We stack 20,000 motor cores a year, about 1.12 million sheets. Each core is 28 mm long and stands still inside a ring of 30 magnets at 50.5 mm radius, with 0.5 mm of air gap. The gap field is about 0.85 T, pole pitch 10.5 mm. At 200 rpm the field alternates at 50 Hz.

The core is pressed on a 56.08 mm seat that has a slot at least 4.15 mm wide and 1 deep at 180°. It has 27 teeth, each wound with 16 turns of wire 1.0 mm thick over the enamel. Three sensors, 4.1 mm wide and 1.5 thick, stand in the slot mouths at 48.9 mm radius, at -40°, 0° and 40°. Moulded end pieces locate on the core with three pegs up to 1.9 mm thick, at 31.2 mm radius and 60°, 180° and 300°; moulding shrinkage can shift them radially by 0.3 mm.

The core is handled as one piece before pressing.

At 50 Hz and 1.5 T, M400-50A loses at most 4 W/kg, so a 0.75 kg core loses only a few watts. Sheet of 0.35 mm would save little of that and need 80 strokes a core, not 56. So the sheet is 0.5 mm, stamped in a progressive die.

The teeth have parallel sides, 5 mm apart, and carry 10.5 × 0.85 / 5 = 1.8 T, close to saturation. The ring behind them is about 5 mm wide. Slot mouths are 2.2 mm, enough for the wire; three are opened to 4.3 mm for the sensors.

Six half-sheared pegs, 1.52 mm across, press into 1.5 mm pits in the next sheet. The stack leaves the die locked, with no welding or glue. But if all sheets were alike, the pegs of each core's end sheet would lock it to the next core as well, and no separate 28 mm core would come out. So the die has six punches that act on one sheet in 56: this sheet, at the end where the pegs would stand out, has six 1.5 mm holes right through in place of its pegs and pits. Its neighbour's pegs, 0.25 mm high, press into these holes and end inside the 0.5 mm sheet. The program builds it as `end_sheet`; `result` is the sheet of which each core has 55.

A tab 4 mm wide in the bore clocks the core on its seat. The three peg holes are radial slots, 2 x 2.6 mm. They centre and clock the end pieces, and leave each peg 0.35 mm to shift in or out.

The model, in build123d:

```python
"""Lamination."""

from math import cos, radians, sin, tan
from build123d import *

SLOTS, STATOR_R, STATOR_BORE_R = 27, 50, 28
SHEET = 0.5
SLOT_PITCH = 360 / SLOTS
TOOTH_W, SLOT_ROOT_R, SLOT_TOP, TIP_FROM, SLOT_MOUTH, HALL_MOUTH = 5, 1.5, 47.5, 48.8, 2.2, 4.3
HALL_SLOTS = (-3, 0, 3)  # 120 electrical degrees apart
TAB_W = 4
TAB_HIGH = 0.8
LOCK_TEETH, LOCK_D, LOCK_HIGH = (1, 7, 10, 16, 19, 25), 1.5, 0.25  # half-sheared pegs, which lock each sheet into the next
LOCK_GRIP = 0.02  # the die's button is so much wider than its punch, so each peg is tight in the next sheet's pit
PEG_TEETH = (4, 13, 22)
PEG_R = 31.2
PEG_D = 2
PEG_SLOT = 2.6  # three radial slots centre and clock an end insulator, however much it has shrunk
UP = (Align.CENTER, Align.CENTER, Align.MIN)


def polar(r, angle, z=0.0):
    return Vector(r * cos(radians(angle)), r * sin(radians(angle)), z)


def tooth_angle(k):
    return (k + 0.5) * SLOT_PITCH


def outline(corners, plane=Plane.XY):
    """A face through corners (x, y), or (x, y, radius) where one is rounded."""
    with BuildSketch(plane) as sketch:
        Polygon(*[c[:2] for c in corners], align=None)
        for x, y, radius in (c for c in corners if len(c) == 3):
            fillet(sketch.vertices().sort_by_distance((x, y, 0))[0], radius)
    return sketch.sketch


def both_sides(corners):
    return corners + [(c[0], -c[1], *c[2:]) for c in reversed(corners)]


HALF_SLOT = radians(SLOT_PITCH / 2)
SLOT_APEX = TOOTH_W / 2 / sin(HALF_SLOT)  # where the flanks of two teeth would meet


def slot_corners(k):
    """The slot between two parallel teeth, lying along +X; those of the Hall sensors have a wider mouth."""
    mouth = (HALL_MOUTH if k in [h % SLOTS for h in HALL_SLOTS] else SLOT_MOUTH) / 2
    top = (SLOT_TOP - SLOT_APEX) * tan(HALF_SLOT)
    neck = SLOT_TOP + (TIP_FROM - SLOT_TOP) * (top - mouth) / (top - SLOT_MOUTH / 2)
    return [(SLOT_APEX, 0, SLOT_ROOT_R)] + both_sides([(SLOT_TOP, top, 0.3), (neck, mouth, 0.3), (STATOR_R + 0.5, mouth)])


LOCKS = [polar(PEG_R, tooth_angle(k)) for k in LOCK_TEETH]

slots = [Rot(0, 0, k * SLOT_PITCH) * outline(slot_corners(k)) for k in range(SLOTS)]
with BuildPart() as blank:
    with BuildSketch():
        Circle(STATOR_R)
        Circle(STATOR_BORE_R, mode=Mode.SUBTRACT)
        with Locations((-STATOR_BORE_R, 0)):
            RectangleRounded(2 * TAB_HIGH, TAB_W, 0.3)
        add(slots, mode=Mode.SUBTRACT)
        with PolarLocations(PEG_R, len(PEG_TEETH), start_angle=tooth_angle(PEG_TEETH[0])):
            SlotOverall(PEG_SLOT, PEG_D, mode=Mode.SUBTRACT)
    extrude(amount=SHEET)

with BuildPart() as end_sheet:  # one in 56: its holes take the last pegs, so that nothing locks on to the next core
    add(blank.part)
    with Locations(*LOCKS):
        Cylinder(LOCK_D / 2, SHEET, align=UP, mode=Mode.SUBTRACT)

with BuildPart() as lamination:  # the other 55
    add(blank.part)
    with Locations(*LOCKS):
        Cylinder((LOCK_D + LOCK_GRIP) / 2, SHEET + LOCK_HIGH, align=UP)
        Cylinder(LOCK_D / 2, LOCK_HIGH, align=UP, mode=Mode.SUBTRACT)

result = lamination.part
```
